Job: keep water off a drone's power board, which carries 425 A at peak, and off its plugs.

Datum: the lower frame plate's top face, at the craft's centre.
- Board: 124 mm square, corners cut by 28, underside at 25 mm. M3 screws at (±55, 0), (±20, -55), (±27, 56); the same spots are drilled in the plate. Solder pins stand out 1 mm below the board.
- Arm plugs: two side by side on each diagonal, 23 mm wide together and 10.6 thick, axes at 33.7 mm. Their outer ends stand 88 mm from the centre.
- Upper frame plate: underside at 54 mm. It closes the box on a sponge gasket, 2.7 mm thick when squeezed.
- Leads leave through rubber blocks 8 mm thick, from 24.5 mm up to the gasket. Four are 30 mm wide, on the diagonals, inner faces 88.5 mm from the centre. One is 46 wide at the rear, inner face at 66.5.
- Four 8 mm hoses pass underneath, centred at 16 mm.
- The arms' inner ends stand 102 mm from the centre; the rubber flanges on them, 37 mm across, reach in to 99.
- IP67, flame-retardant; 300 a year.

The frame already provides a lid, so the box is an open tub. It has many features and is about 200 mm across, which suits a small injection mould. Glass-filled PA6 in a V0 grade is stiff and resists burning beside the high currents.

The hoses reach up to 20 mm, so the floor's underside is at 21 and the tub stands on six legs under the board's screws. Each leg is 9 mm thick, with a blind bore at both ends for an M3 heat-set insert: one holds the board, the other the frame. Since the bores are blind, no screw opens a way for water.

Walls are 2 mm, with a 5 mm rim for the gasket. Each rubber block drops into a slot from above, between lips 2.5 mm thick outside and 2 inside. On the diagonals the tub reaches 99 mm, right up to the arms' rubber flanges, which give where they touch.

Everything draws straight up or down out of the mould. The walls have 1 degree of draft, and the windows' sides lean 3 degrees because the mould halves shut against each other there.

The model, in build123d:

```python
"""Power box. z = 0 is the ground that the drone stands on; the brief's datum, the lower plate's top face, lies at z = 489 (FLOOR_Z). The rear is +y."""

import math
from build123d import *

UP = (Align.CENTER, Align.CENTER, Align.MIN)
DOWN = (Align.CENTER, Align.CENTER, Align.MAX)
CUT = Mode.SUBTRACT
ARM_Z = 516  # arm axes above the floor
ARM_ANGLES = (45, 135, 225, 315)  # the two at the rear, then the two at the front
LOWER_Z, LOWER_T = 486, 3
FLOOR_Z = LOWER_Z + LOWER_T
CLAMP_H = ARM_Z - FLOOR_Z
UPPER_Z = ARM_Z + CLAMP_H
GASKET_T = 2.7
BOARD_HIGH = 25
BOARD_Z = FLOOR_Z + BOARD_HIGH
BOARD_SCREWS = ((55, 0), (-55, 0), (20, -55), (-20, -55), (27, 56), (-27, 56))
TUB_HALF, TUB_REACH, TUB_EAR = 77, 99, 19  # to its sides, to the ears that face the arms, and half an ear's width
TUB_Z, TUB_WALL, TUB_RIM, TUB_CORNER, TUB_DRAFT = BOARD_Z - 4, 2, 5, 2.5, 1
TUB_ROOT, TUB_UPRIGHT = 1, 1.6  # radii of its inside corners: half a wall, and at the top of the upright ones, which the draft narrows
TUB_LEG, TUB_LEG_BORE, TUB_LEG_CORE = 9, (4, 7), 15  # blind holes for M3 heat-set inserts in both ends; the lower ones core the legs out
TUB_TOP = UPPER_Z - GASKET_T
GATE_T, GATE_LIPS, GATE_LAP, GATE_Z = 8, (2.5, 2), 2.5, BOARD_Z - 0.5  # the leads leave through rubber gates, wedged in slots; an arm's gate stands 0.5 behind its plugs, and keeps them in
ARM_GATE, FEED_GATE = 30, 46  # widths
GATE_HOLD, GATE_LEAN = 2, 3  # how far the lips hold a gate at the rim; the windows' sides lean, since the mould shuts on itself there


def sin(degrees):
    return math.sin(math.radians(degrees))


def cos(degrees):
    return math.cos(math.radians(degrees))


def sunk(sketch, floor, draft):
    """A level sketch carried down to a height, narrowing by the draft."""
    return extrude(sketch, sketch.center().Z - floor, dir=(0, 0, -1), taper=draft, mode=Mode.PRIVATE)


def rounded(solid, end, radius):
    """A solid with the edges of its floor (0) or its top (-1) rounded."""
    with BuildPart(mode=Mode.PRIVATE) as part:
        add(solid)
        fillet(part.faces().sort_by(Axis.Z)[end].edges(), radius)
    return part.part


def creases(part, outside):
    """The sharp outside edges of a solid, or its sharp inside edges."""
    faces, found = {}, []
    for face in part.faces():
        for edge in face.edges():
            faces.setdefault(edge, []).append(face)
    for edge, pair in faces.items():
        middle = edge @ 0.5
        a, b = pair[0].normal_at(middle), pair[-1].normal_at(middle)
        if a.dot(b) < 0.995 and (a.cross(b).dot(edge % 0.5) > 0) == outside:
            found.append(edge)
    return found


def plan(places, spots):
    return [tuple((at * Pos(x, y, 0)).position)[:2] for at in places for x, y in spots]


def tub_outline(inset=0):
    side = TUB_HALF - TUB_EAR / cos(45)
    ear = [(TUB_HALF, side), *plan([Rot(0, 0, 45)], [(TUB_REACH, -TUB_EAR), (TUB_REACH, TUB_EAR)]), (side, TUB_HALF)]
    with BuildSketch(mode=Mode.PRIVATE) as outline:
        Polygon(*plan([Rot(0, 0, 90 * k) for k in range(4)], ear), align=None)
        if inset:
            offset(amount=-inset, kind=Kind.INTERSECTION)
        fillet(outline.vertices(), TUB_CORNER)
    return outline.sketch


def gate_places():
    """On the box's outer face: x across, y up from the floor that the robot stands on, z outward. The arms', then the battery's."""
    return [Rot(0, 0, angle) * Plane.YZ.offset(reach).location for angle, reach in (*((a, TUB_REACH) for a in ARM_ANGLES), (90, TUB_HALF))]


def gate_rectangle(at, width, start, deep):
    """In the plane of the rim, from so far inside its edge at a gate."""
    with BuildSketch(mode=Mode.PRIVATE) as plan_view:
        Rectangle(width, deep, align=(Align.CENTER, Align.MIN))
    return at * Pos(0, TUB_TOP, -start) * Rot(-90, 0, 0) * plan_view.sketch


def gate_seats():
    """Place, width, and depth of the block that holds it."""
    return [(at, width, GATE_T + sum(GATE_LIPS)) for at, width in zip(gate_places(), (*[ARM_GATE] * 4, FEED_GATE))]


def tub_walls(inside):
    """The walls' inner or outer line at the rim. It goes round the gates' blocks, which are drawn on past the rim's edge."""
    rim = tub_outline().face()
    with BuildSketch(mode=Mode.PRIVATE) as line:
        add(tub_outline(TUB_RIM if inside else TUB_RIM - TUB_WALL))
        for at, width, deep in gate_seats():
            add(Pos(0, 0, -TUB_TOP) * gate_rectangle(at, width + 2 * GATE_LAP, -TUB_RIM, deep + TUB_RIM), mode=CUT if inside else Mode.ADD)
        fillet([v for v in line.vertices() if rim.is_inside(v)], TUB_UPRIGHT)
    return Pos(0, 0, TUB_TOP) * line.sketch


def tub_room():
    """The inside of the power box, with each gate's slot and window."""
    with BuildPart(mode=Mode.PRIVATE) as room:
        add(rounded(sunk(tub_walls(True), TUB_Z + TUB_WALL, TUB_DRAFT), 0, TUB_ROOT))
        for at, width, deep in gate_seats():
            add(sunk(gate_rectangle(at, width, GATE_LIPS[0], GATE_T), GATE_Z, TUB_DRAFT / 2))
            add(sunk(gate_rectangle(at, width - 2 * GATE_HOLD, -TUB_RIM, deep + 2 * TUB_RIM), GATE_Z + GATE_LAP, GATE_LEAN))
    return room.part


(bore, deep), high, floor = TUB_LEG_BORE, TUB_Z - FLOOR_Z, TUB_Z + TUB_WALL
level = lambda z, edges: [e for e in edges if abs(e.center().Z - z) < 0.001]
with BuildPart() as box:
    add(rounded(sunk(tub_walls(False), TUB_Z, TUB_DRAFT), 0, TUB_ROOT + TUB_WALL))
    with Locations((0, 0, TUB_TOP)):
        Box(3 * TUB_REACH, 3 * TUB_REACH, TUB_WALL, align=DOWN)
    fillet(level(TUB_TOP - TUB_WALL, creases(box.solid(), False)), TUB_ROOT)
    add(sunk(Pos(0, 0, TUB_TOP) * tub_outline(), TUB_Z, TUB_DRAFT), mode=Mode.INTERSECT)
    add(tub_room(), mode=CUT)
    with Locations(*[(x, y, FLOOR_Z) for x, y in BOARD_SCREWS]):
        Cone(TUB_LEG / 2 - high * sin(TUB_DRAFT), TUB_LEG / 2, high, align=UP)
        with Locations((0, 0, BOARD_HIGH)):
            Cylinder(TUB_LEG / 2, BOARD_Z - TUB_Z, align=DOWN)
    roots = [e for e in box.edges().filter_by(GeomType.CIRCLE) if e.is_closed]
    fillet(level(TUB_Z, roots) + level(floor, roots), TUB_ROOT)
    with Locations(*[(x, y, FLOOR_Z) for x, y in BOARD_SCREWS]):
        Cylinder(bore / 2, deep, align=UP, mode=CUT)
        Cone(bore / 2, bore / 2 - 0.3, TUB_LEG_CORE, align=UP, mode=CUT)
        with Locations((0, 0, BOARD_HIGH)):
            Cylinder(bore / 2, deep, align=DOWN, mode=CUT)

result = box.part
```
